Design the wall that closes a side lobe of a drone's hull, between two arms. It keeps two 1.5 mm decks 48 mm apart and steadies their edges. The arm clamps carry the flight loads, so the wall sees only handling and its share of deck stiffness.

Take the hull's centre on the lower deck's inner face as datum, y toward this side. The deck edge runs from (-233, 132) to (-103, 262), (103, 262) and (233, 132), with 4 mm corner radii. Arm clamps, 46 mm wide, lie on the 45° lines through the datum and reach 256 mm out; the wall must stop just short of them.

A fuse block inside reaches y = 248 anywhere between x = -60 and 60, and is 22 mm high. The decks must come off for service many times. The aircraft flies in light rain. Quantity: 80 a year.

With no flight load to carry, the wall can be thin, and mass matters more than strength. Sintered PA12 gives the bent outline, the ribs and the screw bosses in one piece, without a mould for 80 a year.

The outside follows the deck edge. The wall is 2.4 mm thick at its ribs and 1.2 mm in six grooves, each 2.2 mm high. At both ends 24 mm stay at full thickness. A gap of 0.3 mm separates them from the clamps, so the wall drops in after small printing errors. Left open, both gaps would let rain in over their 48 mm height, so each is closed with a bead of neutral-cure silicone. The wall's outside stands 2.1 mm beyond the clamp's end, and the bead lies in that corner. It is laid once wall and arm are fastened to the lower deck, over a strip of polyethylene tape that keeps it off that deck. Struck off flush with the wall's top, it cures before the upper deck goes on, so both decks still come away. Whoever takes out the wall or an arm cuts the bead and lays a new one.

Repeated opening would wear threads in nylon, so six bosses at each deck take M3 metal inserts. The bosses are 9 mm across and 10 mm high, tied to the wall by short webs. Four of them have their centres at y = 254. They reach in to 249.5 mm and clear the fuse block by 1.5 mm.

CAD program (CadQuery, mm):

```python
"""Side wall."""

import math
import cadquery as cq

INSERT_L = 6
WALL_H = 48
NOSE_X, NOSE_Y, LOBE_X, LOBE_Y, SIDE_X, SIDE_Y = 383, 76, 337, 132, 103, 262
WAIST_X = SIDE_X + SIDE_Y - LOBE_Y
HULL_CORNERS = [(NOSE_X, NOSE_Y), (LOBE_X, LOBE_Y), (WAIST_X, LOBE_Y), (SIDE_X, SIDE_Y)]
DECK_CORNER_R = 4
WALL_T, GROOVE_DEPTH, GROOVE_H, GROOVES, PLAIN_END = 2.4, 1.2, 2.2, 6, 24
BOSS_D, BOSS_H, BOSS_WEB, BOSS_RIB = 9, 10, 4, 1.6
SIDE_BOSSES = [(s * x, y) for x, y in ((43, 254), (98, 254), (133, 221)) for s in (1, -1)]
CLAMP_W = 46


def both_y(half):
    return [*half, *[(x, -y) for x, y in reversed(half)]]


def both_x(half):
    return [*half, *[(-x, y) for x, y in reversed(half)]]


HULL = both_y(both_x(HULL_CORNERS))


def outline(points, radius, inset=0):
    """A polygon, moved in by inset, with rounded corners, as a block of the wall's height."""
    profile = cq.Workplane("XY").polyline(points).close()
    if inset:
        profile = profile.offset2D(-inset, "intersection")
    return profile.extrude(WALL_H).edges("|Z").fillet(radius)


def sector(gap, height):
    """The quadrant around +y, held back by gap from the middle of each arm."""
    apex = gap * math.sqrt(2)
    return (
        cq.Workplane("XY")
        .polyline([(0, apex), (400, apex + 400), (-400, apex + 400)])
        .close()
        .extrude(height)
    )


def boss_web(x, y):
    """Length and direction of the web from a boss into the nearest wall."""
    to_side = SIDE_Y - y
    to_slant = (SIDE_X + SIDE_Y - abs(x) - y) / math.sqrt(2)
    distance, angle = min((to_side, 90), (to_slant, 45 if x > 0 else 135))
    return distance - (WALL_T - 1), angle


def wall_run(bosses):
    """The ribbed wall between two arms, with a screw boss at each deck."""
    rib, gap = (WALL_H - GROOVES * GROOVE_H) / (GROOVES + 1), CLAMP_W / 2 + 0.3  # a silicone bead closes the 0.3 mm at each clamp
    skin = outline(HULL, DECK_CORNER_R)
    root = outline(HULL, DECK_CORNER_R - GROOVE_DEPTH, GROOVE_DEPTH)
    inner = outline(HULL, 2, WALL_T)
    wall = skin.cut(inner).intersect(sector(gap, WALL_H))

    groove = sector(gap + PLAIN_END, GROOVE_H).cut(root)
    for k in range(GROOVES):
        wall = wall.cut(groove.translate((0, 0, rib + k * (rib + GROOVE_H))))

    for z, high, wide in ((0, BOSS_H, BOSS_WEB), (WALL_H - BOSS_H, BOSS_H, BOSS_WEB), (0, WALL_H, BOSS_RIB)):
        for x, y in bosses:
            length, angle = boss_web(x, y)
            web = (
                cq.Workplane("XY")
                .box(length, wide, high, centered=(False, True, False))
                .rotate((0, 0, 0), (0, 0, 1), angle)
                .translate((x, y, z))
            )
            if high == BOSS_H:
                web = web.union(
                    cq.Workplane("XY", origin=(x, y, z)).circle(BOSS_D / 2).extrude(high)
                )
            wall = wall.union(web)
    return wall


def insert_holes(bosses):
    depth = INSERT_L + 2
    lower = cq.Workplane("XY").pushPoints(bosses).circle(2).extrude(depth)
    return lower.union(lower.translate((0, 0, WALL_H - depth)))


result = wall_run(SIDE_BOSSES).cut(insert_holes(SIDE_BOSSES))
```
